This piece guides the left leg of a worn exoskeleton as it steps sideways. It sits on the flat rear face of a lumbar plate and carries a carriage that turns about a fore-and-aft axis, 10° outward and 20° inward from its middle. Measured inward from upright about that axis, the carriage's needle rollers, 10 mm in diameter and 6 wide, stand at radius 80 (4° and 26°) and 142 (14°), with radial axes 8 mm behind the plate. Two more at radius 110 (9° and 23°) have fore-and-aft axes and reach to 0.5 mm from the plate; they are fitted last, through windows in it. Between radii 84 and 138 the carriage runs 3.5 mm behind the plate, relieved to 8.5 mm within 8 mm of radius 110. Beyond radius 138 a lug of the carriage passes 16 mm behind the plate. The plate has seven M4 threads for this piece, at radius 91 (2°, 15°, 28° and 41°) and 130 (6°, 19° and 32°). One roller can press fore or aft with 1.5 kN. The piece must also end the travel. We need 50 a year, for dry rooms.

Needle rollers press on a narrow line, so the tracks must be hard. I mill the rail from 450 HB wear plate, which needs no hardening afterwards that could distort it.

The shape is a channel. A 3 mm web lies under the carriage, and a flange at each side holds a track 10.06 mm wide for the 10 mm rollers. Each lip is 2.4 mm thick. With 1.5 kN acting 4.5 mm from the track's floor, and spread over an assumed 15 mm, it bends at about 450 MPa. At the ends of the travel a roller stands 3.5 mm from its flange's end, which leaves some 11 mm to carry the load. The lip then bends at about 620 MPa, and the 2.5 mm wall behind it, with a lever of 5.75 mm and the pull added, reaches about 810. Both stay under this steel's yield of some 1,200.

The radius-110 rollers run in a slot through the web, deepened by a low rib to 7.5 mm. Its round ends lie at -1° and 43°, exactly where the rollers arrive at 10° out and 20° in, so the slot is also the stop. The flange tracks are open at their ends, and the carriage is turned in there. Seven M4 screws sit countersunk in the web, because the carriage passes 0.5 mm above it.

CAD program (CadQuery, mm):

```python
"""Left abduction rail."""

import math
import cadquery as cq

ABDUCTION = (-10, 20)
ABDUCTION_AXIS = (-90, 930)  # y, z
LUMBAR_X = (104, 110)
ROLLER_D = 10
ROLLER_GAP = 1
TRACK_W, TRACK_DEPTH, TRACK_WALL = ROLLER_D + 0.06, 7.5, 2.5
RAIL_WEB, RAIL_R, GUIDE_R = 3, (84, 138), 110  # the carriage lies between the two radii
RAIL_ROLLERS, GUIDE_ROLLERS = ((4, 26), (14,)), (9, 23)  # degrees inward of upright: inner and outer track; the closed slot
RAIL_SCREWS = [(91, a) for a in (2, 15, 28, 41)] + [(130, a) for a in (6, 19, 32)]
CLEAR = {2.5: 2.9, 3: 3.4, 4: 4.5, 5: 5.5, 6: 6.6}


def polar(r, angle, about=(0, 0)):
    return (about[0] + r * math.cos(math.radians(angle)), about[1] + r * math.sin(math.radians(angle)))


def about_hip(r, angle):
    """y and z of a point so many degrees inward of upright about the abduction axis."""
    return polar(r, 90 - angle, ABDUCTION_AXIS)


def along_x(x):
    """A workplane at this x; sketch in y, z."""
    return cq.Workplane("YZ", origin=(x, 0, 0))


def hip_sector(r0, r1, a0, a1, x0, x1, round_ends=False):
    """A sector about the abduction axis, extruded between two levels of x."""
    middle, r, half = (a0 + a1) / 2, (r0 + r1) / 2, (r1 - r0) / 2
    sketch = along_x(x0).moveTo(*about_hip(r0, a0)).threePointArc(about_hip(r0, middle), about_hip(r0, a1))
    if round_ends:
        sketch = sketch.threePointArc(polar(half, -a1, about_hip(r, a1)), about_hip(r1, a1))
    else:
        sketch = sketch.lineTo(*about_hip(r1, a1))
    sketch = sketch.threePointArc(about_hip(r1, middle), about_hip(r1, a0))
    if round_ends:
        sketch = sketch.threePointArc(polar(half, 180 - a0, about_hip(r, a0)), about_hip(r0, a0))
    return sketch.close().extrude(x1 - x0)


def travel_of(rollers, over):
    """What these rollers run over, and so many degrees more."""
    return rollers[0] + ABDUCTION[0] - over, rollers[-1] + ABDUCTION[1] + over


RAIL_FLOOR = LUMBAR_X[1] + RAIL_WEB
RAIL_TOP = RAIL_FLOOR + ROLLER_D + TRACK_WALL
RAIL_WINDOWS = [about_hip(r, a) for r, angles in ((94.5, (8.5, 21.5, 34.5)), (127, (12.5, 25.5))) for a in angles]
RIB_TOP, RIB_HALF = RAIL_FLOOR + 4.5, ROLLER_D / 2 + TRACK_WALL
RAIL_FLANGES = [(r + way * ROLLER_GAP / 2, r + way * (ROLLER_GAP + TRACK_DEPTH), r + way * (ROLLER_GAP + TRACK_DEPTH + TRACK_WALL), travel_of(rollers, over))
                for r, way, rollers, over in zip(RAIL_R, (-1, 1), RAIL_ROLLERS, (2.5, 1.5))]  # radii of lip, floor and back; ends


def make_left_abduction_rail():
    """A channel with a track in each flange, 62 apart, for the carriage's rollers. The ends of the slot between them are the stops.
    x runs rearward, y inward and z up. The plate's rear face lies at x = 110, and the carriage turns about y = -90, z = 930."""
    (inner, _, _, low), (outer, _, _, high) = RAIL_FLANGES
    ends = travel_of(GUIDE_ROLLERS, 0)

    # plate
    shoulders = [about_hip(GUIDE_R + 4, ends[0] - 6), about_hip(GUIDE_R + 4, ends[1] + 5.5)]
    corner_a, corner_b = [cq.selectors.NearestToPointSelector((LUMBAR_X[1] + RAIL_WEB / 2, y, z)) for y, z in shoulders]
    part = (
        along_x(LUMBAR_X[1])
        .moveTo(*about_hip(inner, low[0]))
        .lineTo(*shoulders[0])
        .lineTo(*about_hip(outer, high[0]))
        .lineTo(*about_hip(outer + 8, high[0]))
        .lineTo(*about_hip(outer + 8, high[1]))
        .lineTo(*about_hip(outer, high[1]))
        .lineTo(*shoulders[1])
        .lineTo(*about_hip(inner, low[1]))
        .threePointArc(about_hip(inner, (low[0] + low[1]) / 2), about_hip(inner, low[0]))
        .close()
        .extrude(RAIL_WEB)
        .edges("|X")
        .edges(corner_a + corner_b)
        .fillet(8)
    )

    # flanges and their tracks
    for lip, floor, back, span in RAIL_FLANGES:
        part = part.union(hip_sector(*sorted((lip, back)), *span, LUMBAR_X[1], RAIL_TOP))
        part = part.cut(hip_sector(*sorted((lip, floor)), span[0] - 1, span[1] + 1, RAIL_FLOOR, RAIL_FLOOR + TRACK_W))

    # rib and the closed slot
    part = part.union(hip_sector(GUIDE_R - RIB_HALF, GUIDE_R + RIB_HALF, *ends, LUMBAR_X[1], RIB_TOP, round_ends=True))
    part = part.cut(hip_sector(GUIDE_R - TRACK_W / 2, GUIDE_R + TRACK_W / 2, *ends, LUMBAR_X[1], RIB_TOP, round_ends=True))

    # windows, and countersunk holes for ISO 10642 screws
    part = part.copyWorkplane(along_x(RAIL_FLOOR)).pushPoints(RAIL_WINDOWS).hole(10)
    return (
        part.copyWorkplane(along_x(RAIL_FLOOR))
        .pushPoints([about_hip(*p) for p in RAIL_SCREWS])
        .cskHole(CLEAR[4], 2 * (1.12 * 4 + 0.05), 90)
    )


result = make_left_abduction_rail()
```
